- Rotor of a suction fan that must hold 2.8 kPa at 20,000 rpm, after the losses of a fixed guide wheel; 50,000 a year.
- Datum: the rotor's upper face, on the motor side, measured downward.
- Seen from the motor, the rotor turns anticlockwise.
- Hub: a knurled brass bush, 6.35 mm across and 7.5 long, its end level with the datum, with a groove 5 mm across and 2 wide at mid-length.
- Below, a separate ring with a 24 mm eye closes the blades. Its face is 5.6 mm down and takes the blade edges 0.4 mm deep, for welding.
- The guide wheel stands 1.1 mm above the datum; the housing is 80 mm across inside.
- The air is damp.

Pressure follows tip speed. On a 74 mm disc the blades end at a radius of 36.3 mm, which is 76 m/s at 20,000 rpm. Half the air's density times the square of that gives 3.5 kPa, and leaves 0.7 for losses.

Spinning loads the disc with about 1,360 x 77.5² = 8 MPa, easy for glass-filled nylon. The nylon is moulded round the brass hub and flows into its groove.

Disc and blades are one piece and the lower ring another, because a closed rotor would trap the core between its blades. Nine blades sweep back through 55 degrees. They are 1.2 mm thick at their free edges and slightly thicker at the 1.6 mm disc, for draft. They stand 4.4 mm high: 4.0 for the air, 0.4 for the weld.

The model, in CadQuery:

```python
"""Impeller. Its upper face, the brief's datum, lies at z = 52.4; z points up, toward the motor."""

import math
import cadquery as cq

DRAFT = 0.7
IMPELLER_D, EYE_D, BLADES, BLADE_T, BLADE_SWEEP = 74, 24, 9, 1.2, 55
SHROUD_Z, DISC_T, IMPELLER_TOP_Z, WELD_DEPTH = 45.2, 1.6, 52.4, 0.4
HUB_D = 6.35
HUB_L = 7.5
HUB_GROOVE_D = 5
HUB_GROOVE_W = 2
HUB_Z = IMPELLER_TOP_Z - HUB_L


def lean(height, angle=DRAFT):
    return abs(height) * math.tan(math.radians(angle))


def polar(r, angle):
    return r * math.cos(math.radians(angle)), r * math.sin(math.radians(angle))


def upright(origin, x_dir):
    """A workplane standing on origin, with its y along z."""
    return cq.Workplane(cq.Plane(origin, x_dir, x_dir.cross(cq.Vector(0, 0, 1))))


def backward_blade(thickness, z, height):
    """One backward-curved blade with round ends, drafted from its root at z to its tip."""
    inner, outer = EYE_D / 2 + 2, IMPELLER_D / 2 - 1.3
    start = cq.Vector(*polar(inner, 0), z)
    middle = cq.Vector(*polar((inner + outer) / 2, -0.55 * BLADE_SWEEP), z)
    end = cq.Vector(*polar(outer, -BLADE_SWEEP), z)
    center = cq.Edge.makeThreePointArc(start, middle, end).arcCenter()
    to_start, to_end = start - center, end - center
    root, tip = thickness / 2, thickness / 2 - lean(height)

    body = (
        upright(end, to_end)
        .polyline([(-root, 0), (root, 0), (tip, height), (-tip, height)])
        .close()
        .revolve(math.degrees(to_end.getAngle(to_start)), (-to_end.Length, 0, 0), (-to_end.Length, 1, 0))
    )
    for point, x_dir in ((start, to_start), (end, to_end * -1)):
        body = body.union(
            upright(point, x_dir)
            .polyline([(0, 0), (root, 0), (tip, height), (0, height)])
            .close()
            .revolve(180, (0, 0, 0), (0, 1, 0))
        )
    return body


def hub_outside(z):
    """The knurled outside of the impeller's hub with its locking groove, from z upward."""
    low, high = z + (HUB_L - HUB_GROOVE_W) / 2, z + (HUB_L + HUB_GROOVE_W) / 2
    return [(HUB_D / 2, z), (HUB_D / 2, low), (HUB_GROOVE_D / 2, low), (HUB_GROOVE_D / 2, high), (HUB_D / 2, high), (HUB_D / 2, z + HUB_L)]


under, tips = IMPELLER_TOP_Z - DISC_T, SHROUD_Z + DISC_T - WELD_DEPTH
root_r = HUB_D / 2 + 1.8

impeller = (
    cq.Workplane("XZ")
    .polyline([
        *hub_outside(HUB_Z)[::-1],
        (HUB_D / 2 + 1.5, HUB_Z),
        (root_r, under),
        (IMPELLER_D / 2, under),
        (IMPELLER_D / 2, IMPELLER_TOP_Z),
    ])
    .close()
    .revolve(360, (0, 0, 0), (0, 1, 0))
    .edges("%CIRCLE")
    .filter(lambda e: abs(e.radius() - root_r) < 0.01)
    .fillet(1)
)

blade = backward_blade(BLADE_T + 2 * lean(under - tips), under, tips - under)
for i in range(BLADES):
    impeller = impeller.union(blade.rotate((0, 0, 0), (0, 0, 1), i * 360 / BLADES))

result = impeller
```
